This is the left finger of a toy robot's gripper, 50,000 a year, which closes against its mirror image on anything from a thin card to a drinks can 66 mm across. Taking the axis of its 2.2 mm fixing screw, driven from below, and mid-height as datum, its carrier reaches 16 mm ahead, 4 outward and 10.45 inward, where two 2 mm ears end at heights ±7.2, and a guide link swings in between them from the robot's middle. When open, the robot's middle plane lies 49.3 inward and the body's front 2 ahead of the screw; the jaw turns in by 5.4 degrees as it closes, and its tip must stand 55 N pushed back and 70 N pulled sideways.

The can decides the plan. Its centre can come no nearer than 35 mm ahead, so the inner face is hollowed deepest at 36. Beyond it the pads run from 57 to 70 ahead. They stand 35 from the middle plane, which lets the can in with 2 mm a side. They splay by 5.3 degrees, so they meet flat when closed, and two shallow grooves give them bite.

The jaw is ABS, 23 tall, cored from below to walls of 2 to 3 mm with two cross ribs. A side core forms the slot for the carrier, 21 deep.

One screw alone would let the jaw turn. So the slot ends in a socket that lies 0.1 from the ears' inner edge, and its outer wall bears on the carrier 19 further back. A 70 N pull at the tip becomes about 270 N on the ears and 200 N on that wall, and in this direction the screw only keeps the jaw from sliding off. Its head is sunk by 2 mm.

CAD program (build123d, mm):

```python
"""Jaw left, drawn open. x = 0 is the robot's middle plane and z = 0 is mid-height; ahead is -y, outward is +x. The fixing screw's axis, the brief's datum, is at JAW_SCREW: x = 49.25, y = -102."""

import math
from build123d import *

WALL = 2
RIB = 1.3
DRAFT = 1
FINE_DRAFT = 0.6  # ribs, bosses, bores and notches
LEAD_IN = 0.6
SMALL_CLEARANCE = 2.5
SMALL_HEAD_ROOM = 4.6
MODULE = 1
GEAR_TEETH = 22
GEAR_AT = (MODULE * GEAR_TEETH / 2, -65)
CRANK = 40
CRANK_ANGLE = 17
CRANK_PIN = (GEAR_AT[0] + CRANK * math.cos(math.radians(CRANK_ANGLE)), GEAR_AT[1] - CRANK * math.sin(math.radians(CRANK_ANGLE)))
LINK_PIN = (42, -111)
LINK_EYE_D = 6.4
EAR_HALF = 7.2
CARRIER_END = -118
JAW_SCREW = (CRANK_PIN[0], -102)
CARRIER_WIDTH = 8
EAR_EDGE = LINK_PIN[0] - LINK_EYE_D / 2
EAR_PLAY = 0.1
JAW_HALF, JAW_BACK, JAW_OUTSIDE, JAW_EDGE_R, JAW_BLEND = 11.5, -97, 56, 8, 0.8
JAW_HEEL, JAW_HOLLOW, JAW_PAD, JAW_TIP, JAW_NOSE = (32, -112.6), (42, -138), (35, -159), (36.2, -172), (JAW_OUTSIDE, -157)
JAW_GROOVES, JAW_RIBS = (-162.8, -166.6), (-132, -146)
UP = Vector(0, 0, 1)
DOWN = Vector(0, 0, -1)
SEAM = Plane.YZ


def outline(corners, plane=Plane.XY, inset=0):
    """A sketch through corners (u, v) or (u, v, radius), drawn in by inset."""
    with BuildSketch(plane) as sketch:
        Polygon(*[corner[:2] for corner in corners], align=None)
        for u, v, *radius in corners:
            if radius:
                fillet(sketch.vertices().sort_by_distance((u, v, 0))[0], radius[0])
        if inset:
            offset(amount=-inset, kind=Kind.INTERSECTION)
    return sketch.sketch


def oblong(u0, u1, v0, v1, plane=Plane.XY, radius=0):
    return outline([(u, v, radius) if radius else (u, v) for u, v in ((u0, v0), (u1, v0), (u1, v1), (u0, v1))], plane)


def level(z):
    return Plane.XY.offset(z)


def prism(sketch, height, draft=FINE_DRAFT):
    """The sketch pulled out by height, forward or back. Its walls lean in by draft, or out if that is negative."""
    solids = []
    for face in sketch.faces():
        way = face.normal_at() * math.copysign(1, height)
        solid = Solid.extrude(face, way * abs(height))
        walls = [wall for wall in solid.faces() if abs(wall.normal_at().dot(way)) < 0.5]
        solids.append(solid.draft(walls, Plane(face.center(), z_dir=way), draft) if draft else solid)
    return Part(solids)


def pin(start, way, d, length, draft=FINE_DRAFT, lead=0):
    """A round pin, boss or bore of diameter d at start, narrowing by draft; lead is the chamfer at its far end."""
    r, end = d / 2, d / 2 - length * math.tan(math.radians(draft))
    tip = [(end + lead * math.tan(math.radians(draft)), length - lead), (end - lead, length)] if lead else [(end, length)]
    return turned([(0, 0), (r, 0), *tip, (0, length)]).moved(Location(Plane(start, z_dir=way)))


def turned(corners, angle=360):
    """The outline (r, z, corner radius) revolved about z."""
    with BuildPart() as part:
        revolve(outline(corners, Plane.XZ), Axis.Z, angle)
    return part.part


def cut(*tools):
    add(list(tools), mode=Mode.SUBTRACT)


def sided(part, side):
    """Halves are drawn as left ones."""
    return part if side > 0 else part.mirror(SEAM)


def jaw_plan():
    with BuildSketch() as plan:
        with BuildLine():
            ThreePointArc(JAW_HEEL, JAW_HOLLOW, JAW_PAD)
            Polyline(JAW_PAD, JAW_TIP, (JAW_TIP[0] + 1.8, JAW_TIP[1]), JAW_NOSE, (JAW_OUTSIDE, JAW_BACK), (JAW_HEEL[0] + 1.5, JAW_BACK),
                     (JAW_HEEL[0], JAW_BACK - 2), JAW_HEEL)
        make_face()
    return plan.sketch


def jaw_flank(inset=0):
    """The rounded outer side of a jaw, with the draft of its two halves."""
    x, z, lean = JAW_OUTSIDE - inset, JAW_HALF - inset, (JAW_HALF - inset) * math.tan(math.radians(DRAFT))
    foot = [(0, -JAW_HALF - 1), (x - lean, -JAW_HALF - 1)] if inset else [(0, -z), (x - lean, -z, JAW_EDGE_R)]
    with BuildPart() as flank:
        extrude(outline([*foot, (x, 0), (x - lean, z, JAW_EDGE_R - inset), (0, z)], Plane.XZ), 200, both=True)
    return flank.part


def jaw_slot():
    """The room for the carrier and the guide link, which a side core forms from behind. Its end is a socket that keeps the jaw from turning on its screw."""
    outer, end, inner = CRANK_PIN[0] + CARRIER_WIDTH / 2 + 0.15, CARRIER_END - 0.15, EAR_EDGE - EAR_PLAY
    lead = JAW_HEEL[1] - LEAD_IN
    socket_wall = [(inner - LEAD_IN, JAW_HEEL[1]), (inner - (lead - end + 1) * math.tan(math.radians(FINE_DRAFT)), lead), (inner, end - 1)]
    with BuildPart() as slot:
        add(prism(oblong(20, outer, -EAR_HALF - 0.1, EAR_HALF + 0.1, Plane.XZ.offset(-end)), end - JAW_BACK - 30, -FINE_DRAFT))
        extrude(outline([(19, -107), (JAW_HEEL[0], JAW_HEEL[1] + 2), *socket_wall, (19, end - 1)]), 10, both=True, mode=Mode.SUBTRACT)
    return slot.part


side = 1

with BuildPart() as part:
    add(prism(jaw_plan(), JAW_HALF))
    fillet([edge for edge in part.edges() if (edge @ 0.5).Z > 0.1], JAW_BLEND)
    mirror(about=Plane.XY)
    add(jaw_flank(), mode=Mode.INTERSECT)
    with BuildPart(mode=Mode.SUBTRACT):
        with BuildSketch(level(-JAW_HALF)) as room:
            add(jaw_plan())
            offset(amount=-2.3, kind=Kind.INTERSECTION)
            add(oblong(0, JAW_OUTSIDE - 3.2, -180, CARRIER_END - 2.2), mode=Mode.INTERSECT)
            with Locations(*[(JAW_OUTSIDE, y) for y in JAW_RIBS]):
                Rectangle(60, RIB, mode=Mode.SUBTRACT)
        add(prism(room.sketch, 2 * JAW_HALF - WALL))
        add(jaw_flank(WALL), mode=Mode.INTERSECT)
    for y in JAW_GROOVES:
        x = JAW_PAD[0] + (JAW_TIP[0] - JAW_PAD[0]) * (y - JAW_PAD[1]) / (JAW_TIP[1] - JAW_PAD[1])
        cut(*[prism(outline([(x + 0.7, y), (x - 0.7, y + 1.9), (x - 0.7, y - 1.9)]), way * JAW_HALF, -FINE_DRAFT) for way in (1, -1)])
    cut(jaw_slot())
    cut(pin((*JAW_SCREW, 2 - JAW_HALF), DOWN, SMALL_HEAD_ROOM, 3, 0), pin((*JAW_SCREW, -JAW_HALF), UP, SMALL_CLEARANCE, 5, 0))

result = sided(part.part, side)
```
